- Purpose: hangs a guide bar under a shuttle's carriage. The bar's rollers grip a floor rail and keep the shuttle straight.
- Two hangers per bar, 184 apart centre to centre, one each side of the rail.
- Above: the underside of the carriage's steel top plate, 6 thick. This is the datum.
- Below: a steel bar, 220 along the line between the hangers, 50 wide and 12 thick, with its top 96.7 under the datum.
- Guide-roller nuts and washers reach 68 from the rail's centreline.
- Worst side force 3,100 N per bar, along the bar's length, when one driven wheel slips.
- Dusty floor, indoors. Annual need 160.

The side force bends the pair like the legs of a portal, fixed at the carriage above and at the bar below. Each leg takes 1,550 N, and with the bend changing sign at mid-height the moment is 1,550 × 48 = 74 Nm.

A plain plate as wide as the bar, 50, and 8 thick has a modulus of 533 mm³, so it sees about 140 MPa. S235 allows that, and it welds well to both neighbours.

The height is 96.7, from the carriage's underside to the bar's top, so a laser-cut rectangle needs no fold and no machining. Tumbling rounds the edges for the paint, which goes on after welding.

The model, in build123d:

```python
"""Guide hanger, drawn lying flat: y = 0 is the edge welded under the carriage, -Y points down to the bar, and Z is the thickness."""

from build123d import *

BED_Z = 230
TREAD_D = 125
CAR_T = 6
PILLOW_H = 49.2
CAR_UNDER = BED_Z - CAR_T
AXLE_Z = CAR_UNDER - PILLOW_H
RAIL_TOP = AXLE_Z - TREAD_D / 2
GUIDE_BAR = (220, 50, 12)
HANGER_T = 8
GUIDE_Z = RAIL_TOP + 3


def block(xs, ys, zs, mode=Mode.ADD):
    with Locations((sum(xs) / 2, sum(ys) / 2, sum(zs) / 2)):
        Box(abs(xs[1] - xs[0]), abs(ys[1] - ys[0]), abs(zs[1] - zs[0]), mode=mode)


def about(size, middle=0):
    return middle - size / 2, middle + size / 2


with BuildPart() as hanger:
    block(about(GUIDE_BAR[1]), (GUIDE_Z + GUIDE_BAR[2] - CAR_UNDER, 0), (0, HANGER_T))

result = hanger.part
```
